A welded bridge holds the microscope's head over the stage. It has three legs, and on each leg one piece has to join the upright to the level member above it. That makes 30 a year.

Seen from the front, with x from the optical axis and z from the floor, the upright's centre line ends at x 825, z 1110. The level member's centre line starts at x 537.5, z 1397.5. Both are hollow steel sections, 75 mm deep in this view and 125 mm front to back, with 6 mm walls and 9 mm corner radii.

Each leg bears about 300 N of bridge and head. The picture depends on stiffness, so the joints mustn't be softer than the members. Air inside the bridge escapes through the legs' feet, so keep the way open. The bridge is painted after welding.

The two ends lie 287.5 mm apart both across and up, so the piece runs at 45° and is 406.6 mm long on its centre line. A straight tube does it. At 30 a year a mitre saw is all the tooling it needs, where a bend in so deep a section would want its own former.

The line turns 45° at each joint, so each end is cut at half of that, 22.5°. Both members then show the same outline at the seam, and wall meets wall all round. The long side comes to 438 mm and the short one to 376 mm.

The section is 125 x 75 mm with a 6 mm wall, in S235. The 300 N act on an arm of 287.5 mm, which gives 86 N m and under 2 MPa, so the wall is there for stiffness and sound welds. The ends stay open, so air passes through and no vent is needed.

CAD program (FreeCAD, mm):

```python
"""Bridge shoulder, drawn lying along x from the middle of its lower end; +z is the side toward the inside of the bend."""

import math
import FreeCAD as App
import Part
from FreeCAD import Vector

BRIDGE_TUBE = (125, 75, 6, 9)
BRIDGE_H = BRIDGE_TUBE[1]
BRIDGE_TOP, KNEE_Z, SLOPE = 1435, 1110, 45
BEAM_Z = BRIDGE_TOP - BRIDGE_H / 2
SHOULDER_L = (BEAM_Z - KNEE_Z) / math.sin(math.radians(SLOPE))
MITRE = SLOPE / 2


def rounded_bar(x0, x1, width, height, radius):
    """Solid bar along x, centred on the axis, with its long edges rounded."""
    bar = Part.makeBox(x1 - x0, width, height, Vector(x0, -width / 2, -height / 2))
    long_edges = [e for e in bar.Edges if abs(e.Vertexes[0].X - e.Vertexes[1].X) > 0.001]
    return bar.makeFillet(radius, long_edges)


def tube(section, x0, x1, start=(0, 0), end=(0, 0)):
    """Hollow section along x; each end is cut at (mitre, bevel)."""
    width, height, wall, radius = section
    outer = rounded_bar(x0 - width, x1 + width, width, height, radius)
    inner = rounded_bar(x0 - width, x1 + width, width - 2 * wall, height - 2 * wall, radius - wall)
    shape = outer.cut(inner)
    size = 4 * width
    for x, angles, side in ((x0, start, -1), (x1, end, 1)):
        outward = Vector(1, *(-math.tan(math.radians(a)) for a in angles)) * side
        waste = Part.makeBox(size, size, size, Vector(-size / 2, -size / 2, 0))
        waste.Placement = App.Placement(Vector(x, 0, 0), App.Rotation(Vector(0, 0, 1), outward))
        shape = shape.cut(waste)
    return shape


result = tube(BRIDGE_TUBE, 0, SHOULDER_L, (0, MITRE), (0, -MITRE))
Part.show(result)
```
